Design the removable left side panel of a self-driving pallet truck. It covers the lift's pivots and carries the operator's controls: an emergency stop with a 66 mm collar, two 22 mm push buttons with 29 mm heads, and a 16 mm switch.

From the steering axis (y toward the forks, z from the floor), the panel continues a front cover that ends at y −25. That cover's side stands upright at x 323 up to z 380, then leans in by 122 mm up to z 678. Toward the back, at y 142, the truck is 17 mm wider on this side. Below, the panel meets a steel base at z 154; on top it reaches in to a battery well at x 134. With the panel off, pivot pins at z 171 and z 396 must lie open to the fitters. A separate 6.4 mm steel rib, welded inside the panel, holds it: three M8 screws fix the rib to the back of the chassis's rear wall, at y 96. One for each of 300 trucks a year.

Flank, sloping shoulder and top are one sheet of 4.8 mm S235 with two straight bends, so a laser and a press brake make it without special tools. The lower bend turns 22° and the upper one 68°, both with 26 mm inside radius. The whole sheet stands at 6° to the truck's axis, which gives the widening toward the back.

The bottom edge is at z 155 and the front edge at y −24, each 1 mm from its neighbour. Because the panel reaches below z 171, taking it off bares the lower pivots as well as the upper ones.

The controls sit on the shoulder, which tilts them up toward a standing person. The emergency stop is highest, at z 610. Switch and buttons follow at 543, 500 and 457, far enough apart for a gloved finger. Their holes are 22.3 and 16.2 mm. Five 6 mm holes lie in the upper half of the flank, at z 303 to 341. Nothing on the truck uses them, so they can be left out.

The model, in FreeCAD:

```python
"""Left housing."""

from math import atan2, cos, degrees, pi, radians, sin, tan
import FreeCAD as App
import Part
from FreeCAD import Vector

T5 = 4.76
PANEL_HOLE = 22.3  # panel buttons to IEC 60947-5-1
NOSE_Y = -270
BASE_RUN = [58, (18, 548), 8, (66, 110)]  # from the nose round the corner: straights and (angle, radius)
FLANK_ANGLE = 6
WING_Y, BACK_Y = -24, 142
BAND_BACK, SEAM = 154, 1  # the housings are bolted on and reach down past the lift's lower pivots, which lie open once they are off
SHOULDER_Z, BODY_TOP, SHOULDER_RUN = 380, 678, 122
WELL_X = 134
Z = Vector(0, 0, 1)


def ring(count, diameter, start=0):
    return [(diameter / 2 * cos(radians(start + 360 * k / count)), diameter / 2 * sin(radians(start + 360 * k / count))) for k in range(count)]


def course(start, heading, run):
    """The end points of each step in a run of straights and (angle, radius) bends."""
    way = lambda a: Vector(cos(radians(a)), sin(radians(a)), 0)
    p, ends = Vector(start[0], start[1], 0), []
    for step in run:
        if isinstance(step, tuple):
            r = step[1] * (1 if step[0] > 0 else -1)
            centre = p + way(heading + 90) * r
            p = centre + way(heading - 90 + step[0]) * r
            heading += step[0]
        else:
            p = p + way(heading) * step
        ends.append(p)
    return ends


def holes(places, d, depth):
    """Cylinders to cut through a sheet, against the outward direction of each place."""
    return [Part.makeCylinder(d / 2, depth + 2, p + out, out * -1) for p, out in places]


CORNER_END = course((0, NOSE_Y), 0, BASE_RUN)[-1]
flank_x = lambda y: CORNER_END.x + (y - CORNER_END.y) * tan(radians(FLANK_ANGLE))
FLANK_BACK = Vector(sin(radians(FLANK_ANGLE)), cos(radians(FLANK_ANGLE)), 0)
FLANK_IN = Vector(-cos(radians(FLANK_ANGLE)), sin(radians(FLANK_ANGLE)), 0)
SHOULDER_ANGLE = degrees(atan2(SHOULDER_RUN, BODY_TOP - SHOULDER_Z))


def on_flank(y, z):
    """A point on the outer face of the flank or of its sloping shoulder, and the direction out of it."""
    slope = radians(SHOULDER_ANGLE) if z > SHOULDER_Z else 0
    out = FLANK_IN * -cos(slope) + Z * sin(slope)
    x = flank_x(y) - (z - SHOULDER_Z) * tan(slope) / FLANK_BACK.y
    return Vector(x, y, z), out


STOP_BUTTON = on_flank(16, 610)
MODE_SWITCH, START_BUTTON, RESET_BUTTON = (on_flank(22, z) for z in (543, 500, 457))

section = Vector(flank_x(BACK_Y), BACK_Y, 0)
skew, length, knee, crown = tan(radians(FLANK_ANGLE)), (BACK_Y - WING_Y) / FLANK_BACK.y, 26, 26
slope, low = radians(SHOULDER_ANGLE), BAND_BACK + SEAM
cut_knee, cut_crown = (knee + T5) * tan(slope / 2), (crown + T5) * tan(pi / 4 - slope / 2)
run = [SHOULDER_Z - low - cut_knee, (-SHOULDER_ANGLE, knee + T5), SHOULDER_RUN / sin(slope) - cut_knee - cut_crown, (SHOULDER_ANGLE - 90, crown + T5)]
joints = course((0, low), 90, run)
spans = [(joints[1].x * skew, length), (joints[3].x * skew, length + joints[2].x * skew)]
shoulder_in = FLANK_IN * cos(slope) - Z * sin(slope)


def world(p, u):
    """A point of the section, at a distance u forward of the back."""
    return section + FLANK_IN * p.x + Z * p.y - FLANK_BACK * u


def sheet(corners, inward):
    return Part.Face(Part.makePolygon(corners + [corners[0]])).extrude(inward * T5)


def bend(start, span, inward, radius, angle):
    """A bent strip of sheet that carries on from a joint, with its outer radius."""
    a, b = world(start, span[1]), world(start, span[0])
    end_face = Part.Face(Part.makePolygon([a, b, b + inward * T5, a + inward * T5, a]))
    return end_face.revolve(a + inward * radius, FLANK_BACK * -1, angle)


foot = Vector(0, low, 0)
flank = sheet([world(foot, 0), world(foot, length), world(joints[0], spans[0][1]), world(joints[0], spans[0][0])], FLANK_IN)
shoulder = sheet([world(joints[1], spans[0][0]), world(joints[1], spans[0][1]), world(joints[2], spans[1][1]), world(joints[2], spans[1][0])], shoulder_in)
top = sheet([world(joints[3], spans[1][0]), world(joints[3], spans[1][1]), Vector(WELL_X, WING_Y, BODY_TOP), Vector(WELL_X, BACK_Y, BODY_TOP)], Z * -1)
knee_bend = bend(joints[0], spans[0], FLANK_IN, knee + T5, SHOULDER_ANGLE)
crown_bend = bend(joints[2], spans[1], shoulder_in, crown + T5, 90 - SHOULDER_ANGLE)
housing = flank.multiFuse([knee_bend, shoulder, crown_bend, top]).removeSplitter()

cuts = holes([STOP_BUTTON, START_BUTTON, RESET_BUTTON], PANEL_HOLE, T5)
cuts += holes([MODE_SWITCH], 16.2, T5)
key, out = on_flank(17, 331)
cuts += holes([(key + FLANK_BACK * x + Z * y, out) for x, y in ring(3, 22, 0)] + [on_flank(y, 303) for y in (6, 22)], 6, T5)

result = housing.cut(cuts)
Part.show(result)
```
